- Job: the front frame of a small unmanned aircraft. It carries an exchangeable camera payload and stiffens the end of the fuselage. 120 a year.
- Datum: the fuselage's axis, y sideways, z up.
- Payload: a spigot of 89.8 mm diameter, 5.8 long, behind a flange of 102 that seats on the frame's front. Four radial M3 screws enter the spigot at 45° to upright, 3 behind the flange. A 3 mm pin, bonded into the frame at y −45.1, z −16.4, enters a 3.1 mm hole in the flange and sets its angle.
- Skin, inside: crown and belly at z ±57.8; flat sides from y 54.3 at z −12 to 55.8 at z 18. Each side has a longeron 1.3 deep within the skin, from z 7 to 28.
- The lower skin and the longerons are bonded to the frame. M2.5 screws also hold the skins: one on top, one in each side at z 3.
- An equipment deck hangs on the rear face by two M3 screws at y ±14, z −48.
- Load: 1.35 kg at 24 g, 320 N, up to 140 ahead.

The frame must hold a 45 N m moment (320 N × 0.14 m) in a ring only about 9 to 13 mm wide. I cut it by laser from 6 mm 6061-T6 plate and drill the rim afterwards.

The thickness comes from the radial screws. Their 3.2 mm holes leave 1.4 mm of metal on each side, and the M2.5 threads a little more. Under the moment the payload pivots on the flange's edge, 83 mm from the two far screws, so each takes about 270 N.

The bore is 90 mm, which leaves the spigot 0.1 mm all round. The pin's hole is reamed to 3.03 mm, which the laser can't hold, so the pin sets the angle before the screws go in. The deck's screws are countersunk in the front face, because the payload's flange lies flat over them. The side threads are 8 mm deep and stop about 2 mm short of the bore. Two arc slots in the upper rim save weight.

The part in FreeCAD (millimetres):

```python
"""Nose frame.

The part's x is the brief's y, positive to the left; its y is the brief's z; its z runs forward from the rear face.
"""

import math
import FreeCAD as App
import Part
from FreeCAD import Vector

BOND = 0.1
RADIUS = 59
RIDGE_Y, RIDGE_Z = 57, 18
CHINE_Y, CHINE_Z = 55.5, -12
SHELL = 1.2
LINING = SHELL + BOND  # from the outside to what is bonded within
STRIP = 1.2
LAP_DOWN = 11
LAP_UP = 10
FRAME_SCREW_X = -208
SIDE_SCREW_Z = 3
DIAGONALS = (45, 135, 225, 315)
NOSE_FRAME_X, NOSE_FRAME_T, NOSE_FRAME_TAP = -211, 6, 8
PIN_HOLE, NOSE_SINK = 3.03, 6.9  # for the payload's 3 mm pin; for the deck's screws
PAYLOAD_BORE = 90
PAYLOAD_PIN_AT = (48, 200)
DECK_SCREW = (14, -48)
SCREW_HEIGHT = FRAME_SCREW_X - NOSE_FRAME_X


def sin(angle):
    return math.sin(math.radians(angle))


def cos(angle):
    return math.cos(math.radians(angle))


def polar(r, angle):
    return Vector(r * cos(angle), r * sin(angle), 0)


def peg(place, d, start, end):
    """A cylinder along the outward direction of a place."""
    at, way = place
    return Part.makeCylinder(d / 2, end - start, at + way * start, way)


def section(inset=0.0):
    """The fuselage's section: arched roof, two flat sides with 3 degrees of draft, round belly."""
    ridge = Vector(RIDGE_Y - 1.02 * inset, RIDGE_Z - 0.2 * inset, 0)
    chine = Vector(CHINE_Y - inset, CHINE_Z + 0.1 * inset, 0)
    far_ridge = Vector(-ridge.x, ridge.y, 0)
    far_chine = Vector(-chine.x, chine.y, 0)
    top = RADIUS - inset
    return Part.Face(Part.Wire([
        Part.LineSegment(chine, ridge).toShape(),
        Part.Arc(ridge, Vector(0, top, 0), far_ridge).toShape(),
        Part.LineSegment(far_ridge, far_chine).toShape(),
        Part.Arc(far_chine, Vector(0, -top, 0), chine).toShape(),
    ]))


def on_skin(angle, inset=0.0):
    """A point on roof or belly and its way outward; the angle counts from the left side over the top."""
    y, z, top = (RIDGE_Y, RIDGE_Z, RADIUS) if sin(angle) > 0 else (CHINE_Y, CHINE_Z, -RADIUS)
    centre = (top**2 - y**2 - z**2) / (2 * (top - z))
    at = Vector(0, centre, SCREW_HEIGHT) + polar(abs(top - centre) - inset, angle)
    return at, polar(1, angle)


def on_side(z, side, inset=0.0):
    y = CHINE_Y + (RIDGE_Y - CHINE_Y) * (z - CHINE_Z) / (RIDGE_Z - CHINE_Z)
    way = Vector(side * (RIDGE_Z - CHINE_Z), CHINE_Y - RIDGE_Y, 0).normalize()
    return Vector(side * y, z, SCREW_HEIGHT) - way * inset, way


def longeron_room(depth=LINING + STRIP + BOND):
    """What a frame gives up to the two longerons."""
    room = Part.makeBox(130, LAP_DOWN + LAP_UP + 0.6, NOSE_FRAME_T, Vector(-65, RIDGE_Z - LAP_DOWN - 0.3, 0))
    return room.cut(section(depth).extrude(Vector(0, 0, NOSE_FRAME_T)))


def slot_arc(r, start, end, width):
    """A round-ended slot along an arc, through the frame."""
    inner, outer = r - width / 2, r + width / 2
    middle = (start + end) / 2
    start_tip = polar(r, start) + polar(width / 2, start - 90)
    end_tip = polar(r, end) + polar(width / 2, end + 90)
    wire = Part.Wire([
        Part.Arc(polar(outer, start), polar(outer, middle), polar(outer, end)).toShape(),
        Part.Arc(polar(outer, end), end_tip, polar(inner, end)).toShape(),
        Part.Arc(polar(inner, end), polar(inner, middle), polar(inner, start)).toShape(),
        Part.Arc(polar(inner, start), start_tip, polar(outer, start)).toShape(),
    ])
    return Part.Face(wire).extrude(Vector(0, 0, NOSE_FRAME_T))


def payload_screws(inset=0.0):
    return [on_skin(a, inset) for a in DIAGONALS]


def frame_screws(inset=0.0):
    """One in each side and one on top."""
    return [*(on_side(SIDE_SCREW_Z, side, inset) for side in (1, -1)), on_skin(90, inset)]


def deck_screws():
    return [(side * DECK_SCREW[0], DECK_SCREW[1]) for side in (1, -1)]


frame = section(LINING).extrude(Vector(0, 0, NOSE_FRAME_T))
frame = frame.cut(longeron_room())
frame = frame.cut(Part.makeCylinder(PAYLOAD_BORE / 2, NOSE_FRAME_T))
for start in (56, 102):  # lightening
    frame = frame.cut(slot_arc(51.5, start, start + 22, 6))

frame = frame.cut(Part.makeCylinder(PIN_HOLE / 2, NOSE_FRAME_T + 2, polar(*PAYLOAD_PIN_AT) - Vector(0, 0, 1)))
for y, z in deck_screws():
    frame = frame.cut(Part.makeCylinder(1.7, NOSE_FRAME_T + 2, Vector(y, z, -1)))
    frame = frame.cut(Part.makeCone(0, NOSE_SINK / 2, NOSE_SINK / 2, Vector(y, z, NOSE_FRAME_T - NOSE_SINK / 2)))
for place in frame_screws(LINING):
    frame = frame.cut(peg(place, 2.5, -NOSE_FRAME_TAP, 1))
for place in payload_screws(LINING):
    frame = frame.cut(peg(place, 3.2, -15, 1))

result = frame
Part.show(result)
```
